Design the load-bearing body of a trunk-support seat for children up to 20 kg. Datum: the crosswise line where the front and rear slopes of its underside would meet if they weren't rounded, 2.2 mm below the real underside.

Below, two steel tabs rise at 13° to the front and rear; M5 screws go through each, 28 mm up the slope and 9 mm to each side of the middle. Inside lies a steel strap, 50 mm wide, that runs from the front up the back and carries the pommel's load. Four more M5 screws hold it through the back, 98 and 130 mm up, 15 mm to each side.

Padding and child need 190 mm between the sides at 80 mm up and 175 mm at 215 mm up. The front must support a pommel 125 mm ahead but leave the thighs free. A child leaning sideways pushes with 100 N at 215 mm up; up to 25 mm of give is welcome. Volume is 400 a year, and money for tools is short.

Four hundred a year doesn't pay for a large injection mould, so the shell is vacuum formed from polypropylene over one form, 5 mm thick as formed, then trimmed and drilled. Polypropylene bends without cracking, which suits sides that should give. I estimate 17 mm under the 100 N, still to be tested.

The sides stand 230 mm apart outside at the datum. They lean in by 4° toward the chest and open by 12° to the front. Pulled off the form 35° forward of upright, they still have 3.6° of draft. Inside they leave about 208 mm at the hips and 190 mm at the chest. Large radii, 74 mm between floor and sides, keep the sheet from thinning.

The trimmed edge leaves chest wings above and hip sides below, open at the waist. In front, the floor narrows to a round-nosed tongue, which starts 51 mm up the slope from the datum and ends at 148 mm, so 97 mm long; it backs the pommel and frees the thighs. Eight 5.5 mm holes take the screws.

CAD program (FreeCAD, mm):

```python
"""Shell."""

import math
import FreeCAD as App
import Part
from FreeCAD import Vector


def cos(a): return math.cos(math.radians(a))


def tan(a): return math.tan(math.radians(a))


CLEAR = {5: 5.5, 6: 6.6, 8: 8.5, 10: 10.5}
TAB_SCREW_AT = 28
TAB_SCREW_Y = 9
KEEL_SLOPE = 13
KEEL_R = 85
BACK_X = 92
BACK_R = 80
SEAT_HALF = 115
FLARE = 12
WALL_LEAN = -4
BILGE_R = 74
SHELL_T = 5
BUCKET = [(-400, 400 * tan(KEEL_SLOPE), 0), (0, 0, KEEL_R), (BACK_X, BACK_X * tan(KEEL_SLOPE), BACK_R), (BACK_X, 170, 150), (126, 265, 100), (120, 360, 0), (-400, 360, 0)]
RIM = [(150, -20, 0), (150, 222, 0), (55, 254, 140), (-11, 253, 26), (-35, 213, 28), (20, 153, 22), (-74, 130, 26), (-77, 84, 55), (-42, 48, 16)]
SHELL_SIDE = RIM + [(-42, 23, 12), (-200, 23 + 158 * tan(KEEL_SLOPE), 0), (-200, -20, 0)]
TONGUE_L, TONGUE_R, TONGUE_ROOT, ROOT_R, TONGUE_CUT = 148, 58, -51, 11, 22
BACK_SCREWS = [(y, z) for z in (98, 130) for y in (-15, 15)]


def rounded(corners, grow=0):
    points = [Vector(x, y, 0) for x, y, radius in corners]
    bends = []
    for i, point in enumerate(points):
        radius = corners[i][2]
        back = (points[i - 1] - point).normalize()
        ahead = (points[(i + 1) % len(points)] - point).normalize()
        half = back.getAngle(ahead) / 2
        reach = radius / math.tan(half)
        middle = point + (back + ahead).normalize() * (radius / math.sin(half) - radius)
        bends.append((point + back * reach, middle, point + ahead * reach))
    edges = []
    for i, (start, middle, end) in enumerate(bends):
        edges.append(Part.LineSegment(bends[i - 1][2], start).toShape())
        if corners[i][2]:
            edges.append(Part.Arc(start, middle, end).toShape())
    outline = Part.Wire(edges)
    if grow:
        outline = outline.makeOffset2D(grow, join=2)
    return Part.Face(outline)


def across(outline):
    """A side view, extruded over the whole width."""
    side = outline.rotated(Vector(0, 0, 0), Vector(1, 0, 0), 90)
    side = side.translated(Vector(0, 2 * SEAT_HALF, 0))
    return side.extrude(Vector(0, -4 * SEAT_HALF, 0))


def bucket(inset):
    """All that lies within the shell's outer face, set in by inset."""
    part = across(rounded(BUCKET, -inset))
    for side in (-1, 1):
        normal = Vector(tan(FLARE), side, -tan(WALL_LEAN))
        wall = Part.makeBox(2000, 2000, 1000, Vector(-1000, -1000, -inset))
        wall.Placement = App.Placement(Vector(0, side * SEAT_HALF, 0), App.Rotation(Vector(0, 0, 1), normal))
        part = part.cut(wall)
    # the edges along both walls, but not those of the mouth
    mouth_x = BUCKET[0][0] + inset
    mouth_z = BUCKET[-1][1] - inset
    edges = [
        e for e in part.Edges
        if abs(e.tangentAt(e.FirstParameter).y) < 0.99
        and e.CenterOfMass.x > mouth_x + 1
        and e.CenterOfMass.z < mouth_z - 1
    ]
    return part.makeFillet(BILGE_R - inset, edges)


def tongue_scrap():
    """What is cut from the floor, round the tongue that carries the pommel."""
    root = TONGUE_R / cos(FLARE) + (TONGUE_L - TONGUE_R + TONGUE_ROOT) * tan(FLARE)
    half = [(-2 * TONGUE_L, 2 * SEAT_HALF, 0), (TONGUE_ROOT, 2 * SEAT_HALF, 0), (TONGUE_ROOT, root, ROOT_R),
            (-TONGUE_L, root - (TONGUE_L + TONGUE_ROOT) * tan(FLARE), TONGUE_R - 1)]
    return rounded(half + [(x, -y, r) for x, y, r in half[::-1]])


def tub():
    """The trimmed shell."""
    scrap = (
        tongue_scrap()
        .translated(Vector(0, 0, -TONGUE_CUT))
        .extrude(Vector(0, 0, 2 * TONGUE_CUT))
        .rotated(Vector(0, 0, 0), Vector(0, 1, 0), KEEL_SLOPE)
    )
    return across(rounded(SHELL_SIDE)).common(bucket(0)).cut(bucket(SHELL_T)).cut(scrap)


tab_screws = Part.makeCompound([
    Part.makeCylinder(CLEAR[5] / 2, 4 * SHELL_T, Vector(TAB_SCREW_AT, y, -2 * SHELL_T))
    for y in (-TAB_SCREW_Y, TAB_SCREW_Y)
]).rotated(Vector(0, 0, 0), Vector(0, 1, 0), -KEEL_SLOPE)
back_screws = Part.makeCompound([
    Part.makeCylinder(CLEAR[5] / 2, 4 * SHELL_T, Vector(BACK_X - 2 * SHELL_T, y, z), Vector(1, 0, 0))
    for y, z in BACK_SCREWS
])

part = tub()
for turn in (180, 0):  # front (-x), rear
    part = part.cut(tab_screws.rotated(Vector(0, 0, 0), Vector(0, 0, 1), turn))
part = part.cut(back_screws)

result = part
Part.show(result)
```
